This conductor joins the back of a varistor disc, 34 mm square and 4.5 mm thick, to a plug blade, and carries surges of 40 kA (8/20 µs, about 20,000 A²s). Measured from the disc's centre and back face, the blade is 7 mm wide, centred 12.5 mm to one side, and reaches in from a wall 20.9 mm below the centre to 15.6 mm below it; the face to be soldered lies 7.7 mm forward of the disc's back. Resin will cover everything up to 5.7 mm forward of that back face, and the joint must stay above it. Both joints are soldered, depth behind the disc is scarce, and 200,000 a year are needed.

The surge sets the section and the scarce depth asks for thin sheet, so I stamp the electrode from 0.5 mm copper and tin it for soldering. Its tab is 7 mm wide. With 3.5 mm² it warms by 20,000 x 1.75e-8 / ((3.5e-6)² x 3.45e6) = 8 K.

The plate is 30 mm square, which spreads the current and leaves a 2 mm bare margin at the disc's rim, except where the tab crosses it. Four 4 mm holes let flux out from under the plate.

The tab leaves the plate, passes the rim and rises 7.7 mm in the space between disc and wall, about 2.5 mm clear of the disc. It then folds over into a land about 3 mm long under the blade, 2 mm above the resin. Land and riser are bent in the die, the land first, with a 0.6 mm inside radius.

The part in FreeCAD (millimetres):

```python
"""Back electrode. Its tab is folded forward out of the resin, below the disc.

The disc's centre is at X 1, Y 40.1 and its back face at Z -7.2; Y points up and Z forward.
"""

import FreeCAD as App
import Part
from FreeCAD import Vector

POLE = 18
HALF = POLE / 2
BLADE_Z = 1
BLADE_T = 1
CASE_Z = HALF - 0.1
SKIN = 1.2
ROOM_Z = CASE_Z - SKIN
DISC_X = 1
DISC_Y = 40.1
PLATE = 30
PLATE_T = 0.5
PLATE_R = 0.6
PLATE_CORNER = 2
VENT_D = 4
VENT_PITCH = 19
TAB_W = 7
BACK_RISER = 20.3
BACK_LAND = 23.3
DISC_Z, DECK_Z = -ROOM_Z + PLATE_T, BLADE_Z - BLADE_T / 2
BACK_TAB_X = DISC_X + (PLATE - TAB_W) / 2
BACK_PATH = [(y, z - PLATE_T / 2) for y, z in [
    (DISC_Y - PLATE / 2 + PLATE_CORNER, DISC_Z), (BACK_RISER, DISC_Z), (BACK_RISER, DECK_Z), (BACK_LAND, DECK_Z)]]


def bent(path, thickness, radius, x, width):
    """A strip that is bent along its middle line: down, forward and up again."""
    (start, low), (riser, _), (_, high), (end, _) = path
    t = thickness / 2
    outline = [
        (start, low - t), (riser - t, low - t), (riser - t, high + t), (end, high + t),
        (end, high - t), (riser + t, high - t), (riser + t, low + t), (start, low + t)]
    points = [Vector(x - width / 2, y, z) for y, z in outline]
    strip = Part.Face(Part.makePolygon(points + points[:1])).extrude(Vector(width, 0, 0))
    for y, r in [(riser + t, radius), (riser - t, radius + thickness)]:
        bends = [e for e in strip.Edges
                 if abs(e.CenterOfMass.x - x) < 1e-4 and abs(e.CenterOfMass.y - y) < 1e-4]
        strip = strip.makeFillet(r, bends)
    return strip


def electrode(z):
    """A plate with four holes that let the flux out."""
    plate = Part.makeBox(PLATE, PLATE, PLATE_T, Vector(DISC_X - PLATE / 2, DISC_Y - PLATE / 2, z))
    corners = [e for e in plate.Edges if abs(e.Length - PLATE_T) < 1e-4]
    plate = plate.makeFillet(PLATE_CORNER, corners)
    vents = [
        Part.makeCylinder(VENT_D / 2, PLATE_T + 2, Vector(DISC_X + dx, DISC_Y + dy, z - 1))
        for dx in (-VENT_PITCH / 2, VENT_PITCH / 2)
        for dy in (-VENT_PITCH / 2, VENT_PITCH / 2)]
    return plate.cut(vents)


plate = electrode(-ROOM_Z)
tab = bent(BACK_PATH, PLATE_T, PLATE_R, BACK_TAB_X, TAB_W)

result = plate.fuse(tab).removeSplitter()
Part.show(result)
```
